Please design the plate that closes the rotating carrier of a joint reducer at the motor end and holds the rear ends of its two crankshafts. Measure from the plate's rear face, which nothing may pass: the motor's hub turns 2 mm behind it.

The carrier's two posts meet you at 21. They have M8 threads, 16 deep, at radius 30, 25 degrees to each side of the 90 and 270 lines, and blind holes for 6 mm pull dowels at 27 on the 90 line and 31 on the 270 line. Crank bearing cups, 28 x 8, lie at 11 to 19, 27.5 either side of centre on the 0 line, each with a 0.5 shim behind it. The main bearing, 94 bore, takes 11 to 22, with a 1 mm spacer of 102.5 outside diameter under its inner ring. A 16 mm shaft turns in the centre. The fixed case around you has a 116 bore.

The reducer passes up to 833 N m in a shock, half of it, 417 N m, from the cranks through you to the posts, and the main bearing loads you with 7.5 kN. Fitters must get the plate off a pressed bearing that stays in the case. 5,000 a year, in grease.

Nothing may stand out behind, so the M8 heads sink into counterbores 9 deep. That leaves 12 mm of iron under each head, and a 25 mm screw gets 13 mm of thread in the post.

The plate is ductile iron, sand cast, turned and milled. Its 94.02 seat presses into the bearing by 0.02. Below the seat, a shoulder of 105 at height 10 backs the spacer and stays clear of the case's bore. Each crank bore has a circlip groove behind its shim, so the bearing load goes into the iron.

For dismantling, four M3 threads at radius 49.2 run through the shoulder and come out under the spacer. Screws turned in there push on spacer and bearing, and the plate lifts out evenly. The dowel holes go right through, so the dowels can be pulled from behind.

Dowel holes are reamed, and crank bores and seat ground, with the plate screwed to its carrier. The two then stay together.

CAD program (CadQuery, mm):

```python
"""Rear flange."""

from math import cos, radians, sin
import cadquery as cq

BAND_BOTTOM = 22
WASHER_T = 1
POST_END = BAND_BOTTOM - WASHER_T
LEAD_IN = 0.5
EDGE = 0.3
PRESS = 0.02  # interference of the main bearings' rings
LIGHT_PRESS = 0.01  # of the crank bearings' cones and cups, and of the dowels
MAIN_BORE = 94
MAIN_W = 11
SPACER_T = 1
REAR_SHOULDER = BAND_BOTTOM - MAIN_W - SPACER_T
JACKS = 4
JACK_THREAD = 3
JACK_R = 49.2
BOSS_D = 105
BOSS_CHAMFER = 0.8
CENTRE_BORE = 22
SCREW_R = 30
SCREW_ANGLE = 25
SCREW_HOLE = 9
SCREW_COUNTERBORE = 14.5
SCREW_SEAT = 9
DOWEL_D = 6
DOWEL_HOLE = DOWEL_D - LIGHT_PRESS
DOWEL_PLACES = [(0, 27), (0, -31)]  # unequal, so that the rear flange fits one way only
CRANK_R = 27.5
CUP_D = 28
CUP_SEAT_D = CUP_D - LIGHT_PRESS
TAPER_W = 10
SHIM_T = 0.5
BORE_CLIP_T = 1.2
BORE_GROOVE_D = 29.4
BORE_GROOVE_W = 1.3
REAR_GROOVE = POST_END - TAPER_W - SHIM_T - BORE_CLIP_T


def polar(r, angle):
    return r * cos(radians(angle)), r * sin(radians(angle))


CRANK_PLACES = [(CRANK_R, 0), (-CRANK_R, 0)]
SCREW_PLACES = [polar(SCREW_R, row + side * SCREW_ANGLE) for row in (90, 270) for side in (-1, 1)]
JACK_PLACES = [polar(JACK_R, (k + 0.5) * 360 / JACKS) for k in range(JACKS)]


def revolved(points):
    """The solid whose half section runs through (radius, height) points, revolved about Z."""
    return cq.Workplane("XZ").polyline(points).close().revolve(360, (0, 0, 0), (0, 1, 0))


def crank_bore(bottom, top, groove):
    """The seat of a bearing cup, with its circlip groove and a lead-in at each end."""
    r, deep = CUP_SEAT_D / 2, BORE_GROOVE_D / 2
    return revolved([
        (0, bottom), (r + EDGE, bottom), (r, bottom + EDGE), (r, groove), (deep, groove), (deep, groove + BORE_GROOVE_W),
        (r, groove + BORE_GROOVE_W), (r, top - EDGE), (r + EDGE, top), (0, top)])


boss, seat, bore = BOSS_D / 2, (MAIN_BORE + PRESS) / 2, CENTRE_BORE / 2
flange = revolved([
    (bore + LEAD_IN, 0), (boss - BOSS_CHAMFER, 0), (boss, BOSS_CHAMFER), (boss, REAR_SHOULDER - EDGE), (boss - EDGE, REAR_SHOULDER),
    (seat, REAR_SHOULDER), (seat, POST_END - LEAD_IN), (seat - LEAD_IN, POST_END), (bore, POST_END), (bore, LEAD_IN)])

for x, y in CRANK_PLACES:
    flange = flange.cut(crank_bore(0, POST_END, REAR_GROOVE).translate((x, y, 0)))

flange = (
    flange.faces("<Z").workplane(origin=(0, 0, 0))
    .pushPoints(SCREW_PLACES).cboreHole(SCREW_HOLE, SCREW_COUNTERBORE, SCREW_SEAT)
    .faces(">Z").workplane(origin=(0, 0, 0))
    .pushPoints(JACK_PLACES).hole(JACK_THREAD)
    .faces(">Z").workplane(origin=(0, 0, 0))
    .pushPoints(DOWEL_PLACES).hole(DOWEL_HOLE)
)

dowel_lead_in = cq.Workplane(obj=cq.Solid.makeCone(DOWEL_HOLE / 2 + EDGE, DOWEL_HOLE / 2, EDGE))
for x, y in DOWEL_PLACES:
    flange = flange.cut(dowel_lead_in.translate((x, y, 0)))

result = flange
```
